- The craft, up to 850 g, lands on four of these, one under each motor, on grass or concrete. One foot may touch first.
- Datum: motor axis, at the arm's flat underside; x runs outward along the arm.
- Four M3 motor screws come up from below on a 16 x 16 mm square, in line with the arm. Their heads are 5.7 mm across and 1.65 mm high.
- The motor's shaft screw must stay reachable with a key through the arm's 7 mm hole on the axis.
- The arm's end is 26 mm wide and reaches x = 20.8. At x = 14.5 one flank is only 6 mm off the centre line, and it slants in to 4.75 mm at x = 17.5, where the end's rounding begins. It lies left or right, because arms are fitted either way up.
- Skids on the nose touch the ground 6 mm below the arm; the craft should stand level.
- 8,000 a year.

Knocks on concrete call for a tough material, and 8,000 a year pays for a mould, so this is PA6.

A 1.5 mm plate, 23 mm wide, lies under the arm and is held by the motor's own screws, so the foot needs no fastener of its own. One round skid carries the landing at x = 14.5, beyond the screw heads. It ends 6 mm below the arm, level with the nose skids, and keeps the heads 2.85 mm off the ground.

The skid is hollow from above, where the arm closes it. Its walls are about 2 mm and its floor 1.5 mm, close to the plate, which limits sinking. Both surfaces taper, so it leaves the mould without slides. The rim on the ground has a 1 mm radius.

The outline is symmetric about the arm's line and narrows outward, so one foot suits every corner. A 7 mm hole leaves the way open to the shaft screw.

The part in build123d (millimetres):

```python
"""Foot. Top face at z = 0, x outward along the arm."""

from build123d import *

ROTORS = {"front right": (-1, -1, 1, 3), "front left": (1, -1, -1, 63), "rear left": (1, 1, 1, 39), "rear right": (-1, 1, -1, 45)}
ARM_Z = 6
M3_CLEAR = 3.2
MOTOR_PAD_W = 26
MOTOR_HOLES = 16  # motor standard: M3 on a 16 x 16 square
SHAFT_RELIEF = 7
FOOT_T, SKID_U, SKID_D = 1.5, 14.5, 8
BOTTOM = (Align.CENTER, Align.CENTER, Align.MIN)
QUADRANTS = [(sx, sy) for sx, sy, _, _ in ROTORS.values()]


def square(half_x, half_y):
    return [(sx * half_x, sy * half_y) for sx, sy in QUADRANTS]


def rounded(corners, plane=Plane.XY):
    """A sketch of straight sides through corners (x, y, radius)."""
    if sum(a[0] * b[1] - b[0] * a[1] for a, b in zip(corners, corners[1:] + corners[:1])) < 0:
        corners = corners[::-1]
    with BuildSketch(plane) as sketch:
        with BuildLine():
            FilletPolyline(*[corner[:2] for corner in corners], radius=[corner[2] for corner in corners], close=True)
        make_face()
    return sketch.sketch


def drill(points, diameter):
    """A sketch of round holes."""
    with BuildSketch() as sketch:
        with Locations(*points):
            Circle(diameter / 2)
    return sketch.sketch


MOTOR_SCREWS = square(MOTOR_HOLES / 2, MOTOR_HOLES / 2)

half = MOTOR_PAD_W / 2 - 1.5
side = [(-12, half, 4), (11, half, 4), (13, 5.5, 4), (SKID_U + 5.5, 3, 2.5)]
with BuildPart() as foot:
    extrude(rounded(side + [(x, -y, r) for x, y, r in reversed(side)]), -FOOT_T)
    with Locations((SKID_U, 0, -ARM_Z)):
        Cone(SKID_D / 2 - 0.8, SKID_D / 2, ARM_Z - FOOT_T, align=BOTTOM)
    fillet(foot.edges().group_by(Axis.Z)[0], 1)
    with Locations((SKID_U, 0, FOOT_T - ARM_Z)):
        Cone(SKID_D / 2 - 2.4, SKID_D / 2 - 1.8, ARM_Z - FOOT_T, align=BOTTOM, mode=Mode.SUBTRACT)
    extrude(drill(MOTOR_SCREWS, M3_CLEAR), -FOOT_T, mode=Mode.SUBTRACT)
    extrude(drill([(0, 0)], SHAFT_RELIEF), -FOOT_T, mode=Mode.SUBTRACT)

result = foot.part
```
